An air cylinder slides the fork of a sack gripper in and out. Its rod runs above the fork's carriage, and you are to design what joins the two.

- Datum: the carriage's top face, and the shoulder on the rod.
- Rod axis: 48 mm above the carriage, parallel to it. The rod is 16 mm thick up to the shoulder, then M12 × 1.25 for 24 mm, and takes a nut 6 mm high.
- The cylinder's nose ends 10 mm behind the shoulder, so build outward only.
- The carriage is 12 mm thick with two 9 mm holes, 15 mm either side of the rod's line and 8 mm outward of the shoulder. Screws come from below.

The rod pushes with 754 N and pulls with 633 N, some 350 times an hour. The rails guide the carriage, so the rod must not be forced out of line. Dusty, indoors. Need: 500 a year.

With 24 mm of thread and a 6 mm nut, the lug can be at most 18 mm thick. I take 16. It is a plain block sawn from 6061-T6 bar, 66 high and 50 wide, then drilled. Only the foot needs milling, square to the shoulder's face within 0.02 mm across its 16 mm. The nut pulls that face flat against the shoulder, so a saw cut 0.1 mm out of square would force the rod 0.36° out of line.

The rod's hole is 48 mm up and 13.5 mm across. That gives the M12 thread 0.75 mm of play all round, so rod and rails can each keep their own line before the nut is tightened.

Two M8 threads, 20 deep, enter the foot 15 mm either side of the middle. The push tips the lug with 754 × 48 = 36 N m. Over the 8 mm from screw to edge that is 4.5 kN, or 2.3 kN a screw, well within an M8. The block itself sees about 25 MPa at the foot, even with the thread holes counted as gaps. 11 mm of metal remain above the rod's hole.

The model, in build123d:

```python
"""Cylinder lug, lying down: the origin is the block's middle, x runs up from the foot at x = -33, y runs across, and the rod's shoulder meets the face at z = 8."""

import math
from collections import namedtuple
from build123d import *

ORIGIN = (0, 0)
STOCK, SKIM = 4, 2  # on cast faces that are milled; that are spot-faced
PITCH = {3: 0.5, 4: 0.7, 5: 0.8, 6: 1, 8: 1.25, 10: 1.5, 12: 1.75, 16: 2, 20: 2.5, 24: 3}
CLEAR = {3: 3.4, 4: 4.5, 5: 5.5, 6: 6.6, 8: 9, 10: 11, 12: 13.5, 16: 17.5, 20: 22}
SINK = {CLEAR[d]: round(2.24 * d, 2) for d in (5, 8)}  # ISO 10642
POINT = 118  # a drill point's angle, in degrees


def polar(r, angle, about=(0, 0)):
    return about[0] + r * math.cos(math.radians(angle)), about[1] + r * math.sin(math.radians(angle))


def level(at, z, way=1):
    """The face at z, looking up (1) or down (-1)."""
    return Plane((at[0], at[1], z), (1, 0, 0), (0, 0, way))


def joined(arcs, close=True):
    """A wire of arcs (start, middle, end) or corners (one point), with straights between them."""
    edges = []
    for k, arc in enumerate(arcs):
        if len(arc) == 3:
            edges.append(Edge.make_three_point_arc(*arc))
        following = arcs[(k + 1) % len(arcs)][0]
        if (close or k + 1 < len(arcs)) and (following - arc[-1]).length > 1e-6:
            edges.append(Edge.make_line(arc[-1], following))
    return Wire(edges)


def path(corners, close=False):
    """A line through corners (x, y) or (x, y, radius)."""
    arcs = []
    for k, corner in enumerate(corners):
        here = Vector(corner[:2])
        if len(corner) < 3 or not corner[2]:
            arcs.append([here])
            continue
        a, b = ((Vector(corners[n % len(corners)][:2]) - here).normalized() for n in (k - 1, k + 1))
        half, r = math.acos(a.dot(b)) / 2, corner[2]
        arcs.append([here + a * (r / math.tan(half)), here + (a + b).normalized() * (r / math.sin(half) - r), here + b * (r / math.tan(half))])
    return joined(arcs, close)


def facing_up(wire):
    face = Face(wire)
    return face if face.normal_at().Z > 0 else -face


def outline(corners):
    return facing_up(path(corners, close=True))


def belt(circles):
    """The outline that wraps circles (x, y, r) anticlockwise; a negative radius is a hollow."""
    leave = []
    for (x0, y0, r0), (x1, y1, r1) in zip(circles, circles[1:] + circles[:1]):
        leave.append(math.degrees(math.atan2(y1 - y0, x1 - x0) - math.acos((r0 - r1) / math.hypot(x1 - x0, y1 - y0))))
    arcs = []
    for k, (x, y, r) in enumerate(circles):
        turn = (leave[k] - leave[k - 1]) % 360 - (360 if r < 0 else 0)
        arcs.append([Vector(polar(r, leave[k - 1] + turn * f, (x, y))) for f in (0, 0.5, 1)])
    return facing_up(joined(arcs))


def prism(face, plane, start, end):
    """An outline on a plane, from start to end along its normal."""
    with BuildPart() as form:
        extrude(plane.offset(start) * face, end - start, dir=plane.z_dir)
    return form.part


def turned(profile):
    """A profile (radius, z) revolved about z."""
    with BuildPart() as form:
        revolve(Plane.XZ * outline(profile), Axis.Z)
    return form.part


def oval(at, length, width):
    """A slot along x."""
    reach = (length - width) / 2
    return belt([(at[0] - reach, at[1], width / 2), (at[0] + reach, at[1], width / 2)])


class Facing(namedtuple("Facing", "plane d inner stock", defaults=(0, STOCK))):
    """A round face, cleared to its diameter."""

    def cutters(self):
        return [Solid.make_cylinder(self.d / 2, self.stock + 1, self.plane)]


class Spots(namedtuple("Spots", "holes d stock", defaults=(SKIM,))):
    """A spot face for a washer round each of these holes."""

    def cutters(self):
        return [at * Solid.make_cylinder(self.d / 2, self.stock + 1) for at in self.holes.places()]


class Bore(namedtuple("Bore", "plane d depth cored lead fit above", defaults=(0, 1, "H7", 0))):
    """A seat with a lead-in chamfer, opened from a cored hole. above: how high the metal beside it stands."""

    def cutters(self):
        r = self.d / 2
        mouth = [(r, -self.lead), (r + self.lead, 0)] if self.lead else [(r, 0)]
        return [self.plane.location * turned([(0, -self.depth), (r, -self.depth), *mouth, (0, 0)])]


class Dish(namedtuple("Dish", "plane d sunk", defaults=(0,))):
    """A conical seat with a drill point's angle, d across at its rim. sunk: how far the rim lies under the face."""

    def depth(self, d=0):
        return (self.d - d) / 2 / math.tan(math.radians(POINT / 2))

    def cutters(self):
        return [self.plane.location * turned([(0, -self.depth() - self.sunk), (self.d / 2, -self.sunk), (self.d / 2, STOCK), (0, STOCK)])]


class Rebate(namedtuple("Rebate", "plane d outer depth")):
    """A ring that is cut away to leave a pilot of diameter d."""

    def cutters(self):
        r = self.d / 2
        return [self.plane.location * turned([(r, -self.depth), (self.outer / 2, -self.depth), (self.outer / 2, 0), (r - 1, 0), (r, -1)])]


class Holes(namedtuple("Holes", "plane points d depth kind sunk above fine", defaults=("drill", None, 0, None))):
    """Drilled, "sink" (countersunk), "ream", "tap" (blind) or "tap through" holes. sunk: diameter and depth of a counterbore; above: the metal over the face; fine: a fine pitch."""

    def pitch(self):
        return self.fine or PITCH[self.d]

    def tap_drill(self):
        return round(self.d - self.pitch() + 0.001, 1)

    def places(self, lift=0):
        return [self.plane.location * Pos(x, y, lift) for x, y in self.points]

    def cutters(self):
        steps = [(self.sunk[0] / 2, self.sunk[1])] if self.sunk else []
        steps.append((self.d / 2, self.depth))
        if self.kind == "tap":
            steps.append((self.tap_drill() / 2, self.depth + 3 * self.pitch()))
        profile = [(0, self.above)]
        for r, depth in steps:
            profile += [(r, profile[-1][1]), (r, -depth)]
        if self.kind == "sink":
            profile[1:2] = [(SINK[self.d] / 2, 0), (self.d / 2, (self.d - SINK[self.d]) / 2)]
        hole = turned([*profile, (0, profile[-1][1])])
        return [at * hole for at in self.places()]


class Slot(namedtuple("Slot", "plane length width depth")):
    """A slot with round ends, along the plane's x."""

    def cutters(self):
        return [prism(oval(ORIGIN, self.length, self.width), self.plane, -self.depth, 1)]


def machine(features):
    """Cuts the features into the part that is being built: faces, then bores, then holes."""
    for kind in (Facing, Spots, Rebate, Bore, Dish, Slot, Holes):
        cutters = [c for f in features if isinstance(f, kind) for c in f.cutters()]
        if cutters:
            add(cutters, mode=Mode.SUBTRACT)


ADAPTER_H, PLATE_T = 117, 12
FRAME_Y = 245
BEAM = (30, 50)
FRAME_TOP = -ADAPTER_H - PLATE_T
FRAME_BOTTOM = FRAME_TOP - BEAM[1]
RAIL_Z = -220
SLIDER = (87, 68, 70)
CARRIAGE_TOP = RAIL_Z - SLIDER[2] / 2
CYLINDER_SIDE = 54
LUG_Y = (-FRAME_Y - 46, -FRAME_Y - 30)
CYLINDER_Z = FRAME_BOTTOM - CYLINDER_SIDE / 2 - 1


def bar_ends(length):
    return [Plane((way * length / 2, 0, 0), (0, 1, 0), (way, 0, 0)) for way in (-1, 1)]


LUG = (66, 50, LUG_Y[1] - LUG_Y[0])
LUG_HOLES = [Holes(level((CYLINDER_Z - CARRIAGE_TOP - LUG[0] / 2, 0), LUG[2] / 2), [ORIGIN], CLEAR[12], LUG[2]), Holes(bar_ends(LUG[0])[0], [(-15, 0), (15, 0)], 8, 20, "tap")]
size = LUG
features = LUG_HOLES

with BuildPart() as bar:
    Box(*size)
    machine(features)

result = bar.part
```
